A toy's controller is held between two blocks that stand on the base plate. Design that block; 40,000 a year.

The datum is the centre of the block's base. It plugs into a plate slot with a 3 mm mouth and a 4 mm channel in a 3 mm skin. The controller's wall stands 7.5 mm from the datum. A separate strip, 15 mm long, with a 4.06 mm round section and a 2.9 mm neck, has to sit in the block's face there, 7.5 mm up, and its pin reaches into the controller. The same kind of strip can also be used on top, at 15 mm height.

When a child pulls out a pair of plugs near one side, up to 13 N acts upward on the nearer block. The block should look and build like the rest of the 15 mm system.

A 15 mm cube fits the grid and touches the controller's wall. Three grooves run across it, on two opposite sides and on top, each 4 mm round with a 3 mm mouth. The strip fills the one toward the controller, and that groove stays whole because it carries the load. Below is a mushroom pin, 0.06 mm tight in the slot. Whether its grip and the strip's friction hold 13 N is for a test.

A solid cube of acetal would sink and cool slowly. Pockets 7 mm wide go in from above, down to 2.5 mm from the base. They leave a rib and a wall of 1.4 mm before the loaded groove. The top and rear grooves lose their middle and keep 4 mm at each end, enough to guide a 15 mm strip.

The grooves run one way, so two mould halves draw along them and one slide from above forms the pockets.

CAD program (OpenSCAD, mm):

```openscad
// Holder block. Holds the controller by the strip in its groove at +x.

$fn = 96;

GRID = 15;
HALF = GRID / 2;
GROOVE_D = 4;
MOUTH = 3;
GROOVE_AXIS = 2.2;
PIN_D = 4.06;  // the undercut holds the pin and friction its place; the moulds are cut steel-safe and tuned against gauges to 0.02
PIN_NECK = 2.9;
PIN_H = 2.8;
EDGE = 0.4;
EPS = 0.01;
HOLDER_SLOT = 7;
HOLDER_POCKETS = [  // x from and to, and the floor
    [[-HALF - EPS, -2.9], 2.5],
    [[-1.5, 1.9], 2.5],
    [[-HALF - EPS, HALF + EPS], 11]
];

// Section of a groove or pin, below a face at y = 0.
module lobe(d, neck) {
    translate([0, -GROOVE_AXIS])
        circle(d = d);
    translate([-neck / 2, -GROOVE_AXIS])
        square([neck, GROOVE_AXIS + EPS]);
}

// The room of a groove along y, below a face at z = 0.
module groove(length) {
    rotate([90, 0, 0])
        linear_extrude(length + 2 * EPS, center = true)
            lobe(GROOVE_D, MOUTH);
}

// The mushroom pin, below a face at z = 0.
module pin() {
    intersection() {
        rotate([90, 0, 0])
            linear_extrude(2 * PIN_D, center = true)
                lobe(PIN_D, PIN_NECK);
        rotate([90, 0, 90])
            linear_extrude(2 * PIN_D, center = true)
                lobe(PIN_D, PIN_NECK);
        translate([-PIN_D, -PIN_D, -PIN_H])
            cube([2 * PIN_D, 2 * PIN_D, PIN_H + 1]);
    }
}

module three_grooves() {
    for (turn = [-90, 0, 90])
        translate([0, 0, HALF])
            rotate([0, turn, 0])
                translate([0, 0, HALF])
                    groove(GRID);
}

difference() {
    linear_extrude(GRID)
        offset(r = EDGE)
            square(GRID - 2 * EDGE, center = true);
    three_grooves();
    for (pocket = HOLDER_POCKETS) {
        x = pocket[0];
        floor_z = pocket[1];
        translate([x[0], -HOLDER_SLOT / 2, floor_z])
            cube([x[1] - x[0], HOLDER_SLOT, GRID - floor_z + EPS]);
    }
}
pin();
```
